We need the member that holds the back edge of an open towel shelf in a bathroom washstand, 1,500 a year. Heights are from the floor: the two rear posts stand 358 mm apart and have 8 mm holes, 16 mm deep, at 110 and 126 mm, while the shelf is a 9 ± 0.2 mm board with its underside at 131 mm and its rear edge 5.5 mm in front of the holes' centre plane. Damp towels pushed to the back can load it with 120 N, and the room's wall is 19 mm behind that plane.

Damp towels and a nearby wet floor call for solid wood, so this is beech, 22 × 45 mm, painted with the frame. Its underside is at 100 mm. Even if only the 16 mm behind the groove is counted, 120 N at mid-span gives about 2 MPa.

The shelf's edge sits in a groove 6 mm deep and 9.5 mm high, which allows for the board's tolerance. The groove starts 31 mm above the underside and leaves a 4.5 mm lip over the shelf, so the edge is held both ways and hidden.

Groove and dowel holes come close at the ends. The groove's nearest corner is 7.1 mm from the upper dowel's centre, which leaves 3 mm of wood round the 4 mm radius hole; a deeper groove would eat into that. The rail is sawn, grooved full length and bored in a jig.

The model, in CadQuery:

```python
"""Rear shelf rail. z = 0 is its underside, 100 mm above the floor; +y points to the washstand's front."""

import cadquery as cq

WIDTH = 446
POST = 44
EASE = 1.5  # radius on the edges of planed stock
HALF_X = WIDTH / 2 - POST
RAIL_H = 45
RAIL_T = 22
SHELF_RAIL_Z, SHELF_Z = 100, 131  # undersides
PANEL_T = 9
BOARD_PLAY = 0.5
GROOVE, GROOVE_W = 6, PANEL_T + BOARD_PLAY  # depth and width
DOWEL_D = 8
DOWEL_HOLE = 16
DOWEL_AT = (10, 26)  # from a rail's plain edge
SIDES = (-1, 1)


def rail(half, height=RAIL_H, d=DOWEL_D, heights=DOWEL_AT, thickness=RAIL_T):
    """Planed stock along x, standing on its plain edge, with two dowel holes in each end."""
    part = (
        cq.Workplane("XY")
        .box(2 * half, thickness, height, centered=(True, True, False))
        .edges("|X")
        .fillet(EASE)
    )
    for s in SIDES:
        holes = (
            cq.Workplane("YZ", origin=(s * half, 0, 0))
            .pushPoints([(0, z) for z in heights])
            .circle(d / 2)
            .extrude(-s * DOWEL_HOLE)
        )
        part = part.cut(holes)
    return part


half = HALF_X
z = SHELF_Z - SHELF_RAIL_Z

groove = (
    cq.Workplane("XY", origin=(0, RAIL_T / 2 - GROOVE / 2, z))
    .box(2 * half, GROOVE, GROOVE_W, centered=(True, True, False))
)

result = rail(half).cut(groove)
```
